This block closes the near end of an air slide, takes both hoses and holds the end stop. Datum: rail base, centreline and rail end face.

- Rail end, 20 wide and 9.5 high: M2.5 threads at x ±6, height 3; 2 mm pins at x ±7.7, height 5.6, standing out 2.5.
- Cylinder end with O-ring, 7 in diameter: height 9.5, reaching 4.6 in.
- Stop bolt M5 × 17, with a plastic bumper 3.8 in diameter on its inner end: height 18. A lock plate 19 × 6.4 × 3.4 sits on it, drawn outward by two M2.5 × 8 screws at x ±6.
- Switch rail: lies against a face at x = 16. Its hollow M5 stud enters 4.8 deep, 6 from the rail end, at height 6.5.

One M5 port feeds the cylinder, the other the stud. Proof pressure is 8.3 bar; the stop pushes outward with 200 N. Tooling passes at height 21.5. We need 1,500 a year.

The outline is the same all along the block, so I extrude it in 6063, saw it to 21 mm and machine only holes, slot and notches. A tower 19 mm wide carries the stop, and a shoulder reaches out to the switch rail. The underside stays 0.5 mm above the base, so only the rail touches the machine.

The lock plate's slot is 5.5 mm wide and starts 8.5 mm from the rail. That leaves 6.8 mm of M5 thread in the inner cheek, after 1.7 mm of clearance at its mouth. One pin fits a hole and the other a slot, so the pitch of the pins cannot jam the block.

A 3 mm gallery joins the left-hand port to the cylinder. A separate 2 mm passage joins the right-hand end port to the stud. Spare ports cross both routes and are plugged. The thinnest walls are about 0.6 mm: above the stop bolt's clearance hole, and between the pin slot and the screw hole beside it.

The part in OpenSCAD (millimetres):

```openscad
// Port block. Port A feeds the near chamber; port B feeds the switch rail's stud and stays apart from it.

$fn = 96;
EPS = 0.01;

PITCH = 0.8;  // M5
LEAD_IN = 0.3;  // chamfers at mouths, ends and edges
DEBURR = 0.15;
DIE_R = 0.3;  // corners of the extrusions
AXIS_Z = 9.5;  // the tube above the base
STOP_Z = 18;  // the stops above the base
BLOCK_L = 21;
BLOCK_W = 25.5;
TOWER_W = 19;
BLOCK_BOTTOM = 0.5;
BLOCK_TOP = 21.2;
SHOULDER_Z = 12.5;
BLOCK_BLEND = 4;
BLOCK_CHAMFER = 1;
BLOCK_SIDE = BLOCK_W - TOWER_W / 2;  // the face that carries the switch rail
SLOT_AT = 8.5;
SLOT_W = 5.5;
SLOT_FLOOR = 14;
MOUNT_X = 6;
MOUNT_Z = 3;
MOUNT_HOLE = 2.9;
PIN_X = 7.7;
PIN_Z = 5.6;
PIN_HOLE = 2.02;  // the block's hole and slot
PIN_HOLE_DEPTH = 2.8;
PIN_SLOT_L = 2.3;
PIN_PILOT = 1.85;
PIN_PILOT_DEPTH = 3.3;
NOTCH_W = 5.3;
NOTCH_DEPTH = 4;
LOCK_X = 6;
LOCK_HOLE = 2.9;
LOCK_BORE = 5;
LOCK_BORE_DEPTH = 3.3;
BOLT_M = 5;
BOLT_HOLE = 5.2;
BUMPER_ROOM = 1.7;  // the thread starts so far in, which lets the bumper bulge
SEAT_D = 7.05;  // the tube and its caps have 0.2 of end play
SEAT_DEPTH = 4.7;
SEAT_SLOPE = 30;  // degrees to the axis: the seat's mouth is wider than the O-ring on the cap, and closes it gradually
PORT_M = 5;  // air ports M5 x 0.8, for fittings with 4 mm of thread
PORT_THREAD = 6;
PORT_DRILL = 7.5;
SPARE_THREAD = 4.4;  // the spare B port is shallow, since it crosses port B's thread
SPARE_DRILL = 5.7;
PORT_A = [-3, 10];  // x, z in the end face
PORT_B = [11, 7.5];
SIDE_A_AT = 7.5;
SIDE_A_Z = 8;
SIDE_A_THREAD = 5.5;  // depths
SIDE_A_DRILL = 8.5;
STUD_AT = 6;  // on the switch rail's side
SIDE_B_AT = 15;
STUD_Z = 6.5;
STUD_THREAD = 6.1;
STUD_DRILL = 7.3;
GALLERY = [-1, 8.4];
GALLERY_D = 3;
GALLERY_END = 15.6;
PASSAGE = [10.2, 6.8];
PASSAGE_D = 2;
X = [0, 90, 0];  // rotations that point a hole along x or y; negate them for the opposite way
Y = [-90, 0, 0];

// The tap drill of a metric thread.
function core(m) = m - PITCH;

function arc(centre, r, from, to, steps = 24) =
    [for (i = [0:steps]) let (a = from + (to - from) * i / steps) centre + r * [cos(a), sin(a)]];

// The cutter of a hole that starts in a face.
module hole(at, way, d, depth, lead_in = 0, slope = 45) {
    translate(at) rotate(way) {
        translate([0, 0, -EPS]) cylinder(d = d, h = depth + EPS);
        if (lead_in > 0)
            translate([0, 0, -EPS])
                cylinder(r1 = d / 2 + lead_in + EPS * tan(slope), r2 = d / 2, h = lead_in / tan(slope) + EPS);
    }
}

// The cutter of a blind thread and its tap drill.
module tapped(at, way, m, thread, drill, lead_in = 0) {
    hole(at, way, m, thread, lead_in);
    hole(at, way, core(m), drill);
}

module block_section() {
    tower = TOWER_W / 2;
    polygon(concat(
        arc([-tower + DIE_R, BLOCK_BOTTOM + DIE_R], DIE_R, 180, 270),
        arc([BLOCK_SIDE - DIE_R, BLOCK_BOTTOM + DIE_R], DIE_R, 270, 360),
        [[BLOCK_SIDE, SHOULDER_Z - BLOCK_CHAMFER], [BLOCK_SIDE - BLOCK_CHAMFER, SHOULDER_Z]],
        arc([tower + BLOCK_BLEND, SHOULDER_Z + BLOCK_BLEND], BLOCK_BLEND, 270, 180),
        [[tower, BLOCK_TOP - BLOCK_CHAMFER], [tower - BLOCK_CHAMFER, BLOCK_TOP],
         [-tower + BLOCK_CHAMFER, BLOCK_TOP], [-tower, BLOCK_TOP - BLOCK_CHAMFER]]
    ));
}

// The block before port B, its spare, the stud's thread and their passage are cut. y = 0 meets the rail; the block runs toward -y.
module end_block() {
    face = -BLOCK_L;
    behind_slot = BLOCK_L - SLOT_AT - SLOT_W;
    difference() {
        rotate([90, 0, 0]) linear_extrude(BLOCK_L) block_section();
        translate([-BLOCK_SIDE, -SLOT_AT - SLOT_W, SLOT_FLOOR]) cube([2 * BLOCK_SIDE, SLOT_W, BLOCK_TOP]);
        hole([0, 0, STOP_Z], -Y, BOLT_M, SLOT_AT + EPS);
        hole([0, 0, STOP_Z], -Y, BOLT_HOLE, BUMPER_ROOM);
        hole([0, face, STOP_Z], Y, BOLT_HOLE, behind_slot + EPS, DEBURR);
        for (side = [-1, 1]) {
            hole([side * LOCK_X, face, STOP_Z], Y, LOCK_HOLE, behind_slot + EPS);
            hole([side * LOCK_X, face, STOP_Z], Y, LOCK_BORE, LOCK_BORE_DEPTH, DEBURR);
            hole([side * MOUNT_X, face, MOUNT_Z], Y, MOUNT_HOLE, BLOCK_L + EPS);
            hull()
                for (z = [-MOUNT_Z, MOUNT_Z])
                    hole([side * MOUNT_X, face, z], Y, NOTCH_W, NOTCH_DEPTH);
        }
        hole([-PIN_X, 0, PIN_Z], -Y, PIN_HOLE, PIN_HOLE_DEPTH, DEBURR);
        hole([-PIN_X, 0, PIN_Z], -Y, PIN_PILOT, PIN_PILOT_DEPTH);
        hull()
            for (side = [-1, 1])
                hole([PIN_X + side * (PIN_SLOT_L - PIN_HOLE) / 2, 0, PIN_Z], -Y, PIN_HOLE, PIN_HOLE_DEPTH);
        hole([0, 0, AXIS_Z], -Y, SEAT_D, SEAT_DEPTH, LEAD_IN, SEAT_SLOPE);
        hole([GALLERY[0], 0, GALLERY[1]], -Y, GALLERY_D, GALLERY_END);
        tapped([PORT_A[0], face, PORT_A[1]], Y, PORT_M, PORT_THREAD, PORT_DRILL, LEAD_IN);
        tapped([-TOWER_W / 2, -SIDE_A_AT, SIDE_A_Z], X, PORT_M, SIDE_A_THREAD, SIDE_A_DRILL, LEAD_IN);
    }
}

difference() {
    end_block();
    tapped([BLOCK_SIDE, -STUD_AT, STUD_Z], -X, PORT_M, STUD_THREAD, STUD_DRILL, LEAD_IN);
    tapped([BLOCK_SIDE, -SIDE_B_AT, STUD_Z], -X, PORT_M, SPARE_THREAD, SPARE_DRILL, LEAD_IN);
    tapped([PORT_B[0], -BLOCK_L, PORT_B[1]], Y, PORT_M, PORT_THREAD, PORT_DRILL, LEAD_IN);
    hole([PASSAGE[0], -BLOCK_L, PASSAGE[1]], Y, PASSAGE_D, BLOCK_L - STUD_AT);
}
```
